- Purpose: stiffen the corner where an upper rail of a robot's stand meets a leg.
- Rail and leg are 60 mm square steel tubes at 90°, with 8 mm outside corner radii. The gusset sits in the inner corner, against the rail's underside and the leg's side, and is welded to both.
- Flat width on each tube: 44 mm. The gusset's middle plane lies 14 mm from the tubes' middle plane, toward the outside of the stand.
- The joint bends with up to 0.38 kN m, in the plane of the two tubes.
- Room: 150 mm along either tube.
- Painted with the stand; wet glaze around it.
- 2,400 a year, eight to a stand.

A flat triangle in the plane of bending is the simplest brace, so this is laser-cut S235 plate that needs no further work before welding.

The legs of the triangle are 70 mm. If the gusset carried the whole moment alone, its section of 70 × 8 mm along the leg would bend with 380,000 / (8 × 70² / 6) = 58 MPa, a quarter of the 235 MPa at which S235 yields. The 8 mm thickness is there for the welds more than for strength, and it leaves room on the tube's 44 mm flat for a bead on both sides: 32 mm on the inside, but only 4 mm on the outside, so the fillet there has legs of 4 mm at most.

I cut the two points off to blunt ends of about 22 mm. A feather edge would melt away, while a blunt end lets the bead run round it and close. The corners at the long edge have a 3 mm radius, which holds paint better than a sharp one.

The inner corner is all but square, with a 1 mm radius, and can't sit over a bead. So the gusset is tacked in before the rail is welded to the leg, and that seam stops at either side of the plate.

The part in FreeCAD (millimetres):

```python
"""Stand gusset."""

import math
import FreeCAD as App
import Part
from FreeCAD import Vector

GUSSET, GUSSET_TOE, GUSSET_PLATE = 70, 22, 8


def tangents(outline):
    """For each circle of an outline: where the band comes onto it, the middle of its arc, and where it leaves. A negative radius makes a hollow."""
    normals = []
    for (u, v, r), (p, q, s) in zip(outline, outline[1:] + outline[:1]):
        normals.append(math.atan2(q - v, p - u) - math.acos((r - s) / math.hypot(p - u, q - v)))
    arcs = []
    for (u, v, r), a, b in zip(outline, normals[-1:] + normals, normals):
        arcs.append([Vector(u + r * math.cos(t), v + r * math.sin(t), 0) for t in (a, a + (b - a) % math.copysign(math.tau, r) / 2, b)])
    return arcs


def band(outline):
    """The face inside a band that runs round the circles."""
    arcs = tangents(outline)
    edges = []
    for arc, following in zip(arcs, arcs[1:] + arcs[:1]):
        edges.append(Part.Arc(*arc).toShape())
        edges.append(Part.LineSegment(arc[2], following[0]).toShape())
    return Part.Face(Part.Wire(edges))


def corner_plate(leg, toe):
    return [(1, 1, 1), (leg - 1, 1, 1), (leg - 3, toe, 3), (toe, leg - 3, 3), (1, leg - 1, 1)]


result = band(corner_plate(GUSSET, GUSSET_TOE)).extrude(Vector(0, 0, GUSSET_PLATE))
Part.show(result)
```
